- Wanted: 300 a year of the block that ties two side walls of a robot's shoulder together, steadies a post and stops a crank.
- Datum: the shoulder axis and the middle plane between the walls.
- The walls stand 54 mm apart. Each has two 4.5 mm holes, 20 mm behind the axis, 24.5 and 34.5 mm below it. The walls are 8 mm thick.
- The post's front face lies 25 mm behind the axis. It has an M3 thread 14.7 mm to the right and 27 mm below.
- The crank swings 7.4 mm to the left. It must land on rubber, 22 mm below the axis, at 13 mm behind it from the front and at 27 mm from the rear.
- The rubber bumpers are 8 mm across and 2 mm high, with stems for a 4 mm hole.
- A person lifting the arm presses the crank on the rear bumper with 590 N.
- The arm sweeps down to 11 mm below the axis above the block.

With 2 mm of rubber on each side, the crank's two landing points leave exactly 10 mm for the block. That also puts its rear face against the post.

Strength doesn't decide the rest. 590 N on a bar spanning 54 mm gives about 7.4 N m. With the bumper's hole taken out, the section 23 mm high and 10 mm thick sees 23 MPa. The height of 23 mm holds both wall screws and the bumpers, and its top stays 5 mm below the sweep of the arm.

One 4 mm hole right through takes both bumper stems. The post's M3 screw goes in from the front with its head sunk.

The M4 threads in the ends are 7 mm deep and their core holes 8.75 mm. At 10 mm the upper one on the right would break into the post screw's hole. Even at 8 mm its core hole would end only 0.16 mm from the counterbore for that screw's head, and a drill that ran slightly deep would break through. 7 mm leaves 0.9 mm of metal. M4 × 14 screws through the walls still engage 6 mm.

The block is milled from 6061-T6 plate, and the end holes are drilled in a jig.

CAD program (FreeCAD, mm):

```python
"""Cross block: x to the left, y to the rear, z up.

The origin is the middle of its underside, 20 mm behind the shoulder axis and 39 mm below it.
BLOCK_Z, BLOCK_SCREW_Z, BLOCK_BOLT_Z and BUMPER_Z are heights above the bench, where the axis is at 128.
"""

import math
import FreeCAD as App
import Part
from FreeCAD import Vector

CLEAR = {2: 2.4, 2.5: 2.9, 3: 3.4, 4: 4.5, 5: 5.5, 6: 6.6}
PITCH = {2: 0.4, 2.5: 0.45, 3: 0.5, 4: 0.7, 5: 0.8}
CBORE = {3: (6, 3.4), 4: (8, 4.4)}  # diameter and depth for a cap screw
DEEP, SHORT_THREAD = {3: 8, 4: 10, 5: 11}, 7  # blind threads; the short one's core hole stays clear of the post screw's counterbore
CHEEK_X = 27
BLOCK_T = 10
BLOCK_Z = 89
BLOCK_H = 23
BLOCK_SCREW_Z = 101
BLOCK_BOLT_Z = (93.5, 103.5)
BUMPER_HOLE = 4
BUMPER_Z = 106
PLATE_T = 4
FORE_X = 15
LINK_T = 6
LINK_X = -5.7
WASHER_T = 0.8
DRIVE_ROD_X = FORE_X - WASHER_T  # +x faces
CRANK_X = DRIVE_ROD_X - PLATE_T - WASHER_T
LINK_BACK = LINK_X - LINK_T
ANCHOR_MID = LINK_BACK - LINK_T / 2
CRANK_MID = CRANK_X - PLATE_T / 2


def drilled(d, depth, point=140):
    """A blind hole with its drill point, down from z = 0."""
    tip = depth + d / 2 * math.tan(math.radians(90 - point / 2))
    profile = Part.makePolygon([
        Vector(0, 0, 0),
        Vector(0, 0, -tip),
        Vector(d / 2, 0, -depth),
        Vector(d / 2, 0, 0),
        Vector(0, 0, 0),
    ])
    return Part.Face(profile).revolve(Vector(0, 0, 0), Vector(0, 0, 1), 360)


def tapped(d, depth=None):
    """A blind thread with the core hole that runs on below it."""
    depth = depth or DEEP[d]
    core = drilled(d - PITCH[d], depth + 2.5 * PITCH[d])
    thread = Part.makeCylinder(d / 2, depth, Vector(0, 0, -depth))
    return core.fuse(thread).removeSplitter()


def facing(at, way):
    return App.Placement(Vector(*at), App.Rotation(Vector(0, 0, 1), Vector(*way)))


block = Part.makeBox(2 * CHEEK_X, BLOCK_T, BLOCK_H, Vector(-CHEEK_X, -BLOCK_T / 2, 0))

screw_at = Vector(ANCHOR_MID, -BLOCK_T / 2, BLOCK_SCREW_Z - BLOCK_Z)
block = block.cut(Part.makeCylinder(CLEAR[3] / 2, BLOCK_T, screw_at, Vector(0, 1, 0)))
block = block.cut(Part.makeCylinder(CBORE[3][0] / 2, CBORE[3][1], screw_at, Vector(0, 1, 0)))

bolt_hole = tapped(4, SHORT_THREAD)
for s in (-1, 1):
    for z in BLOCK_BOLT_Z:
        place = facing((s * CHEEK_X, 0, z - BLOCK_Z), (s, 0, 0))
        block = block.cut(bolt_hole.transformed(place.toMatrix()))

bumper_at = Vector(CRANK_MID, -BLOCK_T / 2, BUMPER_Z - BLOCK_Z)
block = block.cut(Part.makeCylinder(BUMPER_HOLE / 2, BLOCK_T, bumper_at, Vector(0, 1, 0)))

result = block
Part.show(result)
```
